On a robot's shoulder, a steel bracket stands off from a cast plate and is held by M12 bolts of grade 12.9. Something has to carry each bolt's clamping force across the gap.

Measure from the floor of the 20 mm counterbore in the plate, where the force must arrive. The counterbore's mouth is at 13 mm and the bracket's underside at 50 mm. Beside the bolts, the bracket also lies on a raised face of the plate at 50 mm, where three M10 screws hold it. The plate is of ductile iron and the bracket of S355, and the bolt's holes in both are 13.5 mm wide. The bolt runs through the middle and is tightened to about 55 kN. The bracket steadies a pin that is pulled with up to about 12 kN, over and over, so the clamping must not settle. The place is open to coolant mist. We use eight per robot, 2,400 a year.

A plain sleeve round the bolt does the job, so what matters is the pressure on its ends. The counterbore allows 19.6 mm outside, and 12.5 mm inside clears the bolt. With 0.3 mm chamfers, each end is 19.0 mm across, and it bears round a 13.5 mm hole, which leaves a ring of 140 mm². At 55 kN that is 390 MPa. A sleeve of structural steel with a yield of 355 MPa would give way at its ends and lose preload, so I take 42CrMo4. The plate and the bracket take the same pressure, but the metal round the ring backs them: handbooks allow about 600 MPa under a bolt's head on ductile iron and 700 MPa on steel like the bracket's.

The length is 50 mm, from the counterbore's floor to the bracket. The sleeves that share a bracket must match in length, and the counterbores' floors must lie that same length below the plate's raised face, or the bracket bends as it is tightened. Turning faces both ends square and bores the hole in one simple job. Paint protects the outside.

CAD program (FreeCAD, mm):

```python
"""Anchor spacer."""

import FreeCAD as App
import Part
from FreeCAD import Vector

PLATE_THICK = 18
PLATE_SINK = 13
PLATE_TOP = 55

SPACER_LENGTH = PLATE_TOP - PLATE_THICK + PLATE_SINK

outside = Part.makeCylinder(19.6 / 2, SPACER_LENGTH)
bore = Part.makeCylinder(12.5 / 2, SPACER_LENGTH)
spacer = outside.cut(bore)

rims = [e for e in spacer.Edges if isinstance(e.Curve, Part.Circle)]
result = spacer.makeChamfer(0.3, rims)
Part.show(result)
```
